A drone's rotor boom has a metal tube that carries all loads; this part is the right half of the streamlined cover round it. Distances run aft from the front rotor's axis, heights from the tube's top. The tube is 40 mm wide, 30 mm high and reaches from 44 to 1,192 mm. The rotors stand at 0 and 1,236 mm on flat motor plates, 104 x 74 mm, 32 mm up. The wing lies on the tube from 501 to 834 mm. Cooling fins, 92 mm long, hang below the tube at 648 and 772 mm. A 35 mm tail socket leaves at 1,370 mm. Motor screws, on a 40 mm circle, are turned from below with a key. The cover meets rotor wash, rain and sun. Two per aircraft, 120 a year.

The cover carries only air loads, so it can be thin: 1.1 mm polycarbonate, vacuum-formed over a mould and then routed. At 1.45 m long it is too big to print in one piece. Splitting the boom along its upright middle plane lets each half leave a simple mould, with 2° of draft.

The boom is 58 mm wide along most of its length, which clears the 40 mm tube, and swells to 88 mm at the rotors, where the 74 mm motor plates lie. There the top is cut flat, just under the plates.

A saddle is routed out for the wing. Two notches, 96 mm long, let the cooling fins stand in the airstream. Four 8 mm holes in the underside of the swellings admit the key to this half's motor screws, so a motor can be unscrewed without opening the glued cover.

The model, in build123d:

```python
"""Right boom half. x aft, y to the right, z up; the front rotor's axis is at x = -484, the tube's middle at y = 0 and its top at z = 429."""

from bisect import bisect
from functools import cache
from math import cos, radians, sin, sqrt, tan
from build123d import *

SIDES = (-1, 1)  # left, right
SEAM = 0.075  # each formed half ends this far short of its parting plane
DRAFT = 2  # degrees, of the boom halves
SADDLE_Z = 428.4
BOOM = ((-562, 0, 432, 432, 2), (-556, 17, 415, 446, 2.2), (-540, 32, 402, 458, 2.6), (-515, 41, 395, 465, 3), (-484, 44, 393, 468, 3.2),
        (-450, 42, 393, 464, 3.3), (-400, 36, 394, 454, 3.5), (-320, 30, 394, 448, 3.8), (-200, 29, 395, 446, 4), (17, 29, 395, 444, 4),
        (350, 29, 395, 448, 4), (520, 29, 395, 448, 4), (620, 31, 394, 450, 3.8), (690, 38, 394, 456, 3.5), (720, 42, 394, 464, 3.3),
        (752, 44, 395, 468, 3.2), (785, 42, 397, 464, 3), (825, 33, 404, 457, 2.5), (860, 24, 411, 456, 2.1), (890, 21, 413, 455, 2))
BOOM_END, BOOM_WALL, POD_TOP = 886, 1.1, 461
BOOM_SADDLE, BOOM_CUT_R = ((17, 470), (17, 436), (42, 430), (75, SADDLE_Z), (350, SADDLE_Z), (350, 470)), 3.3
ROTOR_X = (-484, 752)
ESC_X = (164, 288)
ESC_WINDOW = (96, 399.4)
MOTOR_PCD = 40
ACCESS_D, MOTOR_KEY_TURN = 8, -72  # plugged key holes for the motors' screws, degrees round the boom
FAR = 3000


def frame(origin, z_dir=(0, 0, 1), x_dir=None):
    return Plane(origin=origin, x_dir=x_dir, z_dir=z_dir).location


def both(place):
    """The left and the right place of a piece that is symmetric in its own y, or has a mirrored twin."""
    plane = Plane(place)
    flip = lambda v: (v.X, -v.Y, v.Z)
    return [frame(flip(plane.origin), flip(plane.z_dir), flip(plane.x_dir)), place]


def grid(x, y):
    return [(i * x / 2, j * y / 2) for i in SIDES for j in SIDES]


def circle_of_four(pcd):
    return grid(pcd / sqrt(2), pcd / sqrt(2))


def blend(rows, x):
    """The other columns of rows at x, on a curve through them that never overshoots."""
    xs = [r[0] for r in rows]
    k = min(max(bisect(xs, x) - 1, 0), len(rows) - 2)
    h = xs[k + 1] - xs[k]
    t = (x - xs[k]) / h

    def rate(j, i):
        p, q = [(rows[m + 1][i] - rows[m][i]) / (xs[m + 1] - xs[m]) for m in (max(j - 1, 0), min(j, len(rows) - 2))]
        return 2 * p * q / (p + q) if p * q > 0 else 0

    return [(1 + 2 * t) * (1 - t) ** 2 * rows[k][i] + t * (1 - t) ** 2 * h * rate(k, i) + t * t * (3 - 2 * t) * rows[k + 1][i]
            + t * t * (t - 1) * h * rate(k + 1, i) for i in range(1, len(rows[0]))]


def arcs(points, count):
    """One smooth curve through the points, as count edges."""
    whole, step = Edge.make_spline(points, parameters=list(range(len(points)))), (len(points) - 1) // count
    return [Edge.make_spline(points[j:j + step + 1], [whole.derivative_at(Vector(points[m]), 1) for m in (j, j + step)], parameters=list(range(step + 1)), scale=False)
            for j in range(0, len(points) - 1, step)]


def hull_point(rows, x, turn, depth=0):
    """A point of a hull's right side at x, turn degrees above its widest line, depth under the skin."""
    if depth:
        source = x
        for _ in range(5):
            inward = -hull_normal(rows, source, turn)
            source = max(x - depth * inward.X, rows[0][0] + 0.01)
        point = hull_point(rows, source, turn) + inward * depth
        return Vector(x, point.Y, point.Z)
    width, belly, top, full = blend([(sqrt(r[0] - rows[0][0]), *r[1:]) for r in rows], sqrt(x - rows[0][0]))
    c, s = cos(radians(turn)), sin(radians(turn))
    r = (abs(c) ** full + abs(s) ** full) ** (-1 / full)
    return Vector(x, width * r * c, (belly + top) / 2 + ((top - belly) / 2 - tan(radians(DRAFT)) * width * r * c) * r * s)


def hull_normal(rows, x, turn):
    point = hull_point(rows, x, turn)
    return (hull_point(rows, x, turn + 0.01) - point).cross(hull_point(rows, x + 0.01, turn) - point).normalized()


@cache
def hull_sections(rows, depth):
    """Three sections between each two rows; each runs a little past the parting plane."""
    nose = rows[0][0]
    roots = [sqrt(r[0] - nose) for r in rows]
    xs = [nose + (a + (b - a) * k / 3) ** 2 for a, b in zip(roots, roots[1:]) for k in (1, 2, 3)]
    xs = [nose + depth + 0.3] + [x for x in xs if x > nose + depth + 0.6]
    return [[hull_point(rows, x, 7.5 * k, depth) for k in range(-14, 15)] for x in xs]


@cache
def hull(rows, depth=0):
    return Solid.make_loft([Wire([*arcs(points, 7), Edge.make_line(points[-1], points[0])]) for points in hull_sections(rows, depth)], ruled=True)


def on_hull(rows, x, turn, side=1):
    """The place of a fitting on the skin, its z pointing out and its x aft."""
    normal = hull_normal(rows, x, turn)
    return both(frame(hull_point(rows, x, turn), normal, Vector(1, 0, 0) - normal * normal.X))[side > 0]


def half_shell(rows, wall):
    with BuildPart() as shell:
        add(hull(rows))
        add(hull(rows, wall), mode=Mode.SUBTRACT)
        split(bisect_by=Plane.XZ.offset(-SEAM), keep=Keep.BOTTOM)
    return shell.part


def side_cut(points, radius):
    """A notch seen from the side, with round corners, closed across its two ends."""
    with BuildSketch() as notch:
        with BuildLine():
            FilletPolyline(*points, radius=radius)
            Line(points[-1], points[0])
        make_face()
    return notch.sketch


def esc_notch(x):
    return [(x - ESC_WINDOW[0] / 2, 380), (x - ESC_WINDOW[0] / 2, ESC_WINDOW[1]), (x + ESC_WINDOW[0] / 2, ESC_WINDOW[1]), (x + ESC_WINDOW[0] / 2, 380)]


BOOM_CUTS = [BOOM_SADDLE] + [esc_notch(x) for x in ESC_X]
ACCESS_HOLES = [(rotor + x, MOTOR_KEY_TURN) for rotor in ROTOR_X for x, y in circle_of_four(MOTOR_PCD) if y > 0]


@cache
def make_right_boom_half():
    with BuildPart() as half:
        add(half_shell(BOOM, BOOM_WALL))
        split(bisect_by=Plane.YZ.offset(BOOM_END - SEAM), keep=Keep.BOTTOM)
        split(bisect_by=Plane.XY.offset(POD_TOP - 2 * SEAM), keep=Keep.BOTTOM)
        for cut in BOOM_CUTS:
            extrude(Plane.XZ * side_cut(cut, BOOM_CUT_R), amount=FAR, both=True, mode=Mode.SUBTRACT)
        with Locations(*[on_hull(BOOM, *at) for at in ACCESS_HOLES]):
            Cylinder(ACCESS_D / 2, 8, mode=Mode.SUBTRACT)
    return half.part


result = make_right_boom_half()
```
